Body of a robot's large joint. It holds gear and motor and passes their torque to a link at right angles. Datum: z on the joint axis, toward the motor's rear; x along the link.

- Gear: Ø142, seated at z = −33.5 from below, twelve M5 on Ø132. Lip seal Ø145 × 7 outside it; open end at z = −82.
- Stator: Ø110, z = −18 to 14, with 8 mm coil ends. Bearing Ø47, z = −34.5 to −27.5; seal Ø42 × 4 below it.
- Rear plate: Ø138 at z = 25, eight M4 on Ø127.
- Cap: fits a Ø151 rim, tilted 15°, at z = 61 on the axis and higher toward +x.
- Link: Ø150 face at x = 98, spigot Ø124 × 9, sixteen M5 on Ø136, radial M6 lock screw 6.5 mm behind the face.
- Wires 18 mm wide pass from motor side to link.
- 281 N m lasting, 459 N m peak; IP67; 2,000 a year.

Two crossing barrels full of seats would start as an 11.5 kg block if milled from solid. At 2,000 a year a gravity die pays. A356 can be heat-treated to T6 and machined; pressure casting would risk pores opening into the sealed bores.

The gear leaves a 4.5 mm wall in the Ø151 barrel. A bulkhead, 5.2 mm thick at its thinnest, parts gear and motor. Round it a ring 15 mm deep takes the gear's M5 threads blind, so grease cannot pass along them.

Eight ribs, 9 mm wide, tie the stator's sleeve to the barrel and take the rear plate's M4 screws. In the side port, fifteen 3 mm ribs brace the screw ring. The sixteenth place, toward the cap, is left open for the wires.

The cast inner walls have at least 1.2° draft, and the seats about 1.5 mm of stock for turning. A 5 mm blend joins the two barrels.

CAD program (build123d, mm):

```python
"""Shoulder housing."""

import math
from functools import cache
from build123d import *

PITCH = {2: 0.4, 3: 0.5, 4: 0.7, 5: 0.8, 6: 1.0}
CAPTIVE_WASHER = {4: (8, 0.8), 5: (10, 1)}  # ISO 10673, hardened: outside and thickness
DRILL_POINT = 140
EDGE_BREAK = 0.3  # on the cut edges that a hand meets
LEAD_IN = 0.5
RIM_SLANT = 15
BLEND = 5
STOCK, DRAFT = 1.5, 1.2  # machining stock and draft of the gravity die castings
PORT_RIB, SLEEVE_WALL, HUB_WALL, STATOR_LEDGE, POCKET_CORNER, POCKET_FOOT = 3, 3, 4.5, 1, 2.2, 1.5
CAP_WALL = 2
BAND_THICK = 1.8
PILOT_DEPTH = 10
CORD = 1.5
GROOVE_DEEP = 1.15
SEAL_SUNK = 2
INPUT_SEAL = 4
HUB_WEB = 2
BEARING_WIDE = 7
PLATE_SPIGOT = 1.5
PLATE_RIM = 6
PLATE_BOSS = 8
NOSE_GAP = 1
TUBE_SEAT_LONG = 6
CLOSE_FIT = 0.02
TUBE_BEARING_WIDE = 4
OLDHAM_WALL = 1.5
OLDHAM_RING = 3
SUPPORT_SEAT = (7, 0.5)
RING_COLLAR = 3.3
READ_GAP = 0.5
READ_HEAD = (6, 8, 3.5)
FERRULE = 5
LOCK_M = 6
LOCK_BACK = 6.5
SEAM_BACK, SEAM_WIDE, SEAM_DEEP = 4.5, 0.8, 0.5


class Module:
    """The sizes of one size of joint module, and the levels along its axis that follow from them."""

    def __init__(self, **sizes):
        self.__dict__.update(sizes)
        self.r = self.d / 2
        self.port_r = self.r - 0.5
        self.plate_r = self.port_r - BAND_THICK
        self.neck_r = self.pilot / 2 - 1  # so deep that the wrench swings past the next flat
        self.twist = 360 / self.bolts * 0.4  # turn that takes the slots under the screw heads
        self.lock_angle = -180 / self.bolts
        self.rim_top = self.rim + self.r * math.tan(math.radians(RIM_SLANT))
        self.gear_face = -self.mouth + self.seal_wide
        self.seal_floor = self.gear_face + SEAL_SUNK
        self.flange_ring_level = self.gear_face + self.flange_groove[1] / 2
        self.race_face = self.gear_face + self.spline_wide
        self.hat_face = self.race_face + self.race_wide
        self.gear_seat = self.hat_face + self.hat_thick
        self.gear_thread = self.gear_screw - self.race_wide - self.hat_thick + 2 * PITCH[self.gear_m]
        self.hub_from, self.cam_back = self.gear_face + self.hub_sunk, self.race_face + OLDHAM_WALL
        self.hub_to = self.cam_back + OLDHAM_RING + OLDHAM_WALL
        self.web = self.gear_face - self.web_thick
        self.nose, self.hub_start = self.gear_face - INPUT_SEAL, self.gear_face + 0.6
        self.tube_shoulder = self.nose - NOSE_GAP
        self.tube_foot = self.tube_shoulder - TUBE_SEAT_LONG
        self.motor_floor = self.gear_seat + self.bulkhead
        self.front_bearing = self.motor_floor - BEARING_WIDE
        self.input_seal = self.front_bearing - INPUT_SEAL - 0.5
        self.hub_end = self.input_seal - HUB_WEB
        self.pocket_floor = self.gear_seat + self.screw_ring
        self.stack_from = self.motor_floor + 1.5 + self.coil_end
        self.coil_floor = self.motor_floor + self.coil_end / 8
        self.stack_to = self.stack_from + self.stack
        self.deck = self.stack_to + self.coil_end + 3
        self.rear_bearing = self.deck - PLATE_SPIGOT
        self.rear_r = self.cap_circle / 2 + 3
        self.lead_r = self.stator_d / 2 - self.yoke - 1
        self.post_foot = self.deck + PLATE_RIM
        self.brake_foot = self.deck + PLATE_BOSS
        self.brake_top = self.brake_foot + self.brake_high
        self.brake_circle = self.brake_d - 2 * self.small_m - 1
        self.brake_seat = self.brake_foot + self.brake_screw - 1.5 * self.small_m - 0.5
        self.board = self.post_foot + self.board_post
        self.brake_back = self.brake_top - 0.5
        self.support_foot = self.brake_back - SUPPORT_SEAT[1]
        self.code_face = self.board - READ_HEAD[2] - READ_GAP
        self.sleeve_foot = self.brake_foot + self.brake_high / 2
        self.shaft_end, self.sleeve_top = self.brake_top - 0.5, self.brake_top + TUBE_BEARING_WIDE
        self.tube_end = self.code_face + RING_COLLAR
        self.cap_seat = self.post_foot + self.cap_post + CAP_WALL
        self.tube_seat, self.tube_bore = self.tube_d - 1, self.tube_d - 3
        self.hub_bore, self.rotor_seat = self.journal - 1, self.journal + 3
        self.nose_d, self.sleeve_seat, self.ring_seat = self.journal - 3, self.tube_bearing_d - 1, self.hub_bore + 3
        self.output_track = self.tube_d / 2 + 5.5
        self.tie_from = self.terminal_front + FERRULE + self.tie_behind
        self.motor_track = self.output_track + 8


LARGE = Module(  # axes 1 and 2
    name="Shoulder", d=151, port=98, mouth=82, face=97, rim=61, top=100, band=11,
    cap_r=72.5, cap_edge=6, cap_screws=6, cap_circle=132, notch=5.5, seam=True,
    wall=3.5, bulkhead=6, screw_ring=15, ribs=8, rib_wide=9, rib_circle=127, port_hub=26,
    wire_way=18, wire_notch=20, outlet_r=33, terminal_front=5.3, terminal_high=5.1, saddle=2.8, tie_behind=2,
    bolts=16, bolt_m=5, bolt_long=16, bolt_circle=136, plate=4.5, pilot=124, lock_long=16, web_thick=8,
    gear=32, ratio=120, gear_d=142, spline_d=110, cup_d=82, spline_wide=14, race_wide=24, hat_thick=3.5, hub_sunk=5,
    gear_m=5, gear_screws=12, gear_screw=35, gear_circle=132, out_screws=16, out_screw=30, out_circle=100,
    seal_in=130, seal_out=145, seal_wide=7, journal=35, bearing=6807, bearing_d=47, input_seal_d=42, nose_seal_d=42, shaft_bore=28,
    flange_ring=(87, CORD), flange_groove=(2, GROOVE_DEEP), washer_free=3, preload=30,
    tube_d=26, tube_bearing=6705, tube_bearing_d=32, heat_bridge=True, stage_back=27, stage_pitch=13.5,
    stator_d=110, stator_bore=66, stack=32, coil_end=8, yoke=4.5, watts=1000, motor_nm=3.2, shrink=0.1, lead_angle=135,
    brake_d=92, brake_high=20, brake_screw=20, release_screw=14, brake_nm=3.5, small_m=4, rear_screw=12,
    board_d=130, board_circle=114, board_post=35, cap_post=60, rated=281, peak=459, speed=178, motor_amps=22, bus_amps=8, brake_ohms=300,
    grams=dict(outer=1080, inner=730, spline=420, flex=250, wave=395, wave_hub=30, oldham=15, stator=1250, rotor=380, brake=620, disc=40, hub=30, bearing=30, seal=30, ring=40))


def tan(angle):
    return math.tan(math.radians(angle))


def slanted(z, angle):
    """The plane through (0, 0, z) that rises toward +x."""
    return Plane((0, 0, z)).rotated((0, -angle, 0))


def half_section(corners):
    """The sketch of a round piece. A corner is (r, z), (r, z, "C", chamfer) or (r, z, "R", radius)."""
    with BuildSketch(mode=Mode.PRIVATE) as sketch:
        with BuildLine():
            Polyline(*[c[:2] for c in corners], close=True)
        make_face()
        for r, z, kind, size in (c for c in corners if len(c) == 4):
            (chamfer if kind == "C" else fillet)(sketch.vertices().sort_by_distance((r, z, 0))[0], size)
    return sketch.sketch


def revolved(corners, mode=Mode.ADD, on=Plane.XY):
    revolve(on.location * (Plane.XZ * half_section(corners)), Axis(on.origin, on.z_dir), mode=mode)


def ring(bore, outside, z0, z1, mode=Mode.ADD, edge=0, on=Plane.XY):
    broken = ("C", edge) if edge else ()
    revolved([(r, z, *broken) for r, z in ((bore / 2, z0), (outside / 2, z0), (outside / 2, z1), (bore / 2, z1))], mode, on=on)


def break_edge(r, face):
    """Chamfers the rim, of radius r, of a round end face."""
    revolved([(r - EDGE_BREAK - 1, 1), (r + 1, 1), (r + 1, -EDGE_BREAK - 1)], Mode.SUBTRACT, face)


def tapered(r, z, to, angle, mode=Mode.ADD):
    """A cone of radius r at z that narrows by angle on its way to the level to."""
    revolved([(0, z), (r, z), (r - abs(to - z) * tan(angle), to), (0, to)], mode)


def drilled_depth(m, thread):
    return thread + 2.5 * PITCH[m]


def blind_holes(places, d, deep, core, core_deep):
    """Holes down from each place: d wide to deep, then as drilled, to the drill's point."""
    with BuildPart(mode=Mode.PRIVATE) as hole:
        revolved([(0, 0), (d / 2, 0), (d / 2, -deep), (core / 2, -deep), (core / 2, -core_deep), (0, -core_deep - core / 2 / tan(DRILL_POINT / 2))])
    add([place * hole.part for place in places], mode=Mode.SUBTRACT)


def tapped_holes(places, m, thread):
    blind_holes(places, m, thread, m - PITCH[m], drilled_depth(m, thread))


def holes(places, d, deep):
    with Locations(*places):
        Cylinder(d / 2, deep, align=(Align.CENTER, Align.CENTER, Align.MAX), mode=Mode.SUBTRACT)


def circle_of(d, count, z=0, start=0, on=Plane.XY):
    """Places on a pitch circle, each with its x outward."""
    return [on.location * Rot(0, 0, start + 360 / count * k) * Pos(d / 2, 0, z) for k in range(count)]


def bolt_thread(j):
    return j.bolt_long - j.plate - CAPTIVE_WASHER[j.bolt_m][1] + 2 * PITCH[j.bolt_m]


def rear_thread(j):
    return j.rear_screw - PLATE_RIM + 2 * PITCH[j.small_m]


def port_face(j):
    """The coupling on a housing's side port."""
    return Plane(Plane((j.port, 0, 0), (0, 0, 1), (1, 0, 0)).location * Rot(0, 0, -j.lock_angle))


def lock_place(j, r, face=Pos()):
    """On the axis of a coupling's lock screw, at the radius r, with z outward."""
    return face * Rot(0, 0, j.lock_angle) * Pos(r, 0, -LOCK_BACK) * Rot(0, 90, 0)


def lock_hole(j, face):
    holes([lock_place(j, j.port_r + BLEND, face)], LOCK_M, j.port_r + BLEND - j.pilot / 2 + 1)


def rib_places(j, z):
    return circle_of(j.rib_circle, j.ribs, z, 180 / j.ribs)


def pilot_corners(j, z=0):
    """The mouth of a coupling's tapped half, from the face inward."""
    return [(j.pilot / 2, z, "C", LEAD_IN), (j.pilot / 2, z - PILOT_DEPTH)]


@cache
def housing_skin(j):
    """The outside of a housing as cast: barrel, blended side port and slanted rim."""
    with BuildPart() as skin:
        with Locations((0, 0, -j.mouth - STOCK)):
            Cylinder(j.r, j.mouth + j.top, rotation=(0, 0, 180), align=(Align.CENTER, Align.CENTER, Align.MIN))
        with BuildSketch(Plane((0, 0, 0), (0, 0, -1), (1, 0, 0))):
            Circle(j.port_r)
        extrude(amount=j.port + STOCK)
        fillet([e for e in skin.edges() if e.geom_type not in (GeomType.LINE, GeomType.CIRCLE)], BLEND)
        split(bisect_by=slanted(j.rim, RIM_SLANT).offset(STOCK), keep=Keep.BOTTOM)
    return skin.part


@cache
def motor_room(j):
    """What the die's slide leaves free on the cap side: the room over the deck, the bores of stator and front bearing, and pockets between the ribs"""
    top, deck = j.rim_top + 2 * STOCK, j.deck + STOCK
    inner, sleeve, lean = j.r - j.wall - (top - deck) * tan(DRAFT) - 0.2, j.stator_d / 2 + SLEEVE_WALL, (deck - j.pocket_floor) * tan(DRAFT)
    with BuildPart() as pockets:
        revolved([(inner, deck), (inner - lean, j.pocket_floor), (sleeve + lean, j.pocket_floor), (sleeve, deck)], on=Plane.XY.rotated((0, 0, 180 / j.ribs)))
        with BuildSketch(Plane.XY.offset(j.pocket_floor)):
            with PolarLocations((j.stator_d / 2 + inner) / 2 + 1, j.ribs, 180 / j.ribs):
                Rectangle(inner - j.stator_d / 2 + 2, j.rib_wide + 2 * lean)
        extrude(amount=deck - j.pocket_floor + 1, taper=DRAFT, mode=Mode.SUBTRACT)
        fillet([e for e in pockets.edges() if j.pocket_floor + 1 < e.center().Z < deck - 1], POCKET_CORNER)
        fillet(pockets.edges().group_by(Axis.Z)[0], POCKET_FOOT)
    with BuildPart() as room:
        tapered(j.r - j.wall, top, deck, DRAFT)
        add(pockets.part)
        bore = j.stator_d / 2 - STOCK
        revolved([(0, deck), (bore + (deck - j.motor_floor) * tan(DRAFT) - 0.5, deck), (bore - 0.5, j.motor_floor, "R", 2), (0, j.motor_floor)])
        seat, foot = j.bearing_d / 2 - STOCK, j.front_bearing + STOCK
        revolved([(0, j.motor_floor), (seat, j.motor_floor), (seat - (j.motor_floor - foot) * tan(2 * DRAFT), foot, "R", 1.5), (0, foot)])
        tapered(j.input_seal_d / 2 - 3, j.motor_floor, j.hub_end, 2 * DRAFT)
    return room.part


@cache
def port_room(j):
    """What the die's slide leaves free in the side port: pockets between radial ribs, and the wires' way into the barrel"""
    face, outer = port_face(j), j.pilot / 2 - STOCK
    floor = face.offset(-PILOT_DEPTH - 0.5)
    with BuildPart() as room:
        with BuildSketch(floor) as pockets:
            Circle(outer - 0.5)
            Circle(j.port_hub + PORT_RIB, mode=Mode.SUBTRACT)
            with Locations(*circle_of(outer, j.bolts, 0, 180 / j.bolts)[:-1]):
                Rectangle(outer, PORT_RIB, mode=Mode.SUBTRACT)
            Circle(j.port_hub)
        extrude(amount=-(floor.origin.X - math.sqrt(j.r ** 2 - outer ** 2) + 1), taper=DRAFT)
        Cylinder(j.r, 2 * j.top, rotation=(0, 0, 180), mode=Mode.SUBTRACT)
        with BuildSketch(Plane.YZ.offset(floor.origin.X)):
            with Locations((0, (outer - j.wire_way / 2) / 2 - 1)):
                SlotOverall(outer + j.wire_way / 2 - 3, j.wire_way, rotation=90)
        extrude(amount=-(floor.origin.X - j.stator_d / 2 - SLEEVE_WALL - 1.5), taper=DRAFT)
        revolved([(0, STOCK + 1), (outer + 0.3, STOCK + 1), (outer, -PILOT_DEPTH - 0.5), (0, -PILOT_DEPTH - 0.5)], on=face)
    return room.part


@cache
def gear_room(j):
    """What the die's slide leaves free on the output side, round the hub of the front bearing"""
    r, seat, hub = j.gear_d / 2 - 1, j.gear_circle / 2 - j.gear_m, j.bearing_d / 2 + HUB_WALL
    mouth, ledge, floor = -j.mouth - STOCK - 1, j.gear_seat - STOCK, j.gear_seat + 0.8
    with BuildPart() as room:
        revolved([(0, mouth), (r, mouth), (r - (ledge - mouth) * tan(DRAFT), ledge, "R", 1.5), (seat, ledge), (seat - 2, floor, "R", 2),
                  (hub + 0.5, floor, "R", 2), (hub - 0.5, j.hub_end, "R", 1.5), (0, j.hub_end)])
    return room.part


def gear_bore(j):
    """The turned seats of the output seal and the gear unit."""
    return [(j.seal_out / 2 + LEAD_IN, -j.mouth), (j.seal_out / 2, -j.mouth + LEAD_IN), (j.seal_out / 2, j.seal_floor),
            (j.gear_d / 2 + 0.3, j.seal_floor), (j.gear_d / 2, j.seal_floor + LEAD_IN), (j.gear_d / 2, j.gear_seat), (j.gear_circle / 2 - j.gear_m - 2, j.gear_seat)]


def motor_bore(j):
    """The turned deck, the stator's seat, the room for its coil ends, and the seats of the front bearing and the input seal."""
    stator, bearing, seal = j.stator_d / 2, (j.bearing_d + CLOSE_FIT) / 2, j.input_seal_d / 2
    return [(j.rear_r + 0.4, j.deck + 2 * STOCK), (j.rear_r + 0.4, j.deck), (stator + LEAD_IN, j.deck), (stator, j.deck - LEAD_IN), (stator, j.stack_from),
            (stator - STATOR_LEDGE, j.stack_from), (stator - STATOR_LEDGE, j.coil_floor), (bearing + LEAD_IN, j.coil_floor),
            (bearing + LEAD_IN, j.motor_floor), (bearing, j.motor_floor - LEAD_IN), (bearing, j.front_bearing),
            (seal + 0.3, j.front_bearing), (seal, j.front_bearing - LEAD_IN), (seal, j.input_seal), (seal - 2, j.input_seal), (seal - 2, j.hub_end - 1)]


L = LARGE
j = L

with BuildPart() as housing:
    add(housing_skin(j))
    for room in (motor_room(j), gear_room(j), port_room(j)):
        add(room, mode=Mode.SUBTRACT)
    split(bisect_by=Plane.XY.offset(-j.mouth), keep=Keep.TOP)
    split(bisect_by=slanted(j.rim, RIM_SLANT), keep=Keep.BOTTOM)
    split(bisect_by=port_face(j), keep=Keep.BOTTOM)
    gear, motor = gear_bore(j), motor_bore(j)
    revolved([*gear, (gear[-1][0], -j.mouth)], Mode.SUBTRACT)
    revolved([(0, motor[0][1]), *motor, (0, motor[-1][1])], Mode.SUBTRACT)
    revolved([(0, 1), (j.port_r, 1), (j.port_r, 0), *pilot_corners(j), (0, -PILOT_DEPTH)], Mode.SUBTRACT, port_face(j))
    break_edge(j.port_r, port_face(j))
    break_edge(j.r, Plane((0, 0, -j.mouth), (-1, 0, 0), (0, 0, -1)))
    tapped_holes(circle_of(j.bolt_circle, j.bolts, on=port_face(j)), j.bolt_m, bolt_thread(j))
    tapped_holes([p * Rot(180, 0, 0) for p in circle_of(j.gear_circle, j.gear_screws, j.gear_seat)], j.gear_m, j.gear_thread)
    tapped_holes(rib_places(j, j.deck), j.small_m, rear_thread(j))
    lock_hole(j, port_face(j).location)
    if j.seam:
        ring(2 * (j.port_r - SEAM_DEEP), j.d + 2, -SEAM_BACK - SEAM_WIDE, -SEAM_BACK, Mode.SUBTRACT, on=port_face(j))

result = housing.part
```
